The microphone of a talking toy shares a hard shell with a speaker and a vibration motor. It needs a holder that keeps their noise out of it.

- Microphone: a capsule 6 mm in diameter and 2.7 mm long, with sound entering at the front and two wires soldered at the back.
- Socket in the shell: 3.7 mm deep, 8.3 mm wide at its mouth and 8.2 mm at its floor.
- The floor has a 6 mm opening, which leads to a 3.5 mm sound hole on the same axis.
- Sound from inside the shell must not leak round the capsule to its front.
- The capsule must not touch the shell.
- Capsule and holder are pushed in by hand from behind and stay without glue.
- Indoor use; 30,000 a year, one per toy.

Silicone is soft enough both to seal and to decouple the capsule from the shell. The shape is a small cup, compression moulded and parted at its open end.

The bore is 5.7 mm, 5% under the capsule, so the rubber is stretched over it and grips. Outside it is 8.4 mm. Its 1.35 mm wall has only 1.10 to 1.15 mm between capsule and socket, and this squeeze holds it in place and closes the leak path all round.

A 1 mm lip across the front keeps the capsule clear of the shell ahead of it. Its 3.5 mm hole matches the sound hole in the shell. The bore is as deep as the capsule is long, so the back is flush and the wires leave freely. A 0.3 mm chamfer on the front edge helps it enter the socket.

The part in CadQuery (millimetres):

```python
"""Microphone boot."""

import cadquery as cq

MIC_D = 6
MIC_H = 2.7
BOOT_D = 8.4
BOOT_LIP = 1
MIC_PORT = 3.5
BOOT_BORE = 0.95 * MIC_D  # the boot is stretched over the capsule

# z = 0 is the open end
boot = (
    cq.Workplane("XY")
    .circle(BOOT_D / 2)
    .extrude(MIC_H + BOOT_LIP)
    .faces(">Z")
    .edges()
    .chamfer(0.3)
)
boot = boot.cut(cq.Workplane("XY").circle(BOOT_BORE / 2).extrude(MIC_H))
boot = boot.cut(cq.Workplane("XY").circle(MIC_PORT / 2).extrude(MIC_H + BOOT_LIP))

result = boot
```
